Arm curls are done with a short straight bar that hangs on a chain and pulls the loaded lever. We need the bar itself.

A steel lug for the chain, 20 mm wide, is welded to its middle. Each end carries a soft foam grip 125 mm long and a push-in end plug. The hands should be between 250 and 300 mm apart, centre to centre, and the lug's link needs free space between the grips. Grips are bored to suit the bar; with the foam on, the hand should close round 30 mm or so.

The chain pulls with up to 500 N at the middle, half of it taken by each hand. Sweat gets under the grips. We build 10,000 a year.

With 125 mm grips at both ends, a 390 mm bar puts the hands 265 mm apart and leaves 140 mm in the middle for the lug and its link.

Each hand holds 250 N at 132.5 mm from the lug, so the middle sees 33 N m. Round S355 tube of 25 x 2 mm has 770 mm³ of section modulus, which makes 43 MPa. The diameter is set by the hand and not by strength: 25 mm leaves about 3 mm of foam all round for a grip of some 30 mm. A solid bar would only add weight to hold.

It is a plain sawn length with no holes, so nothing weakens it beside the weld. The open ends take the plugs. Powder coat after welding protects the steel under the damp foam.

The model, in CadQuery:

```python
"""Curl bar."""

import cadquery as cq

STRONG = 2
PEG = 25
CURL_BAR_L = 390

result = (
    cq.Workplane("XY")
    .circle(PEG / 2)
    .circle(PEG / 2 - STRONG)
    .extrude(CURL_BAR_L)
)
```
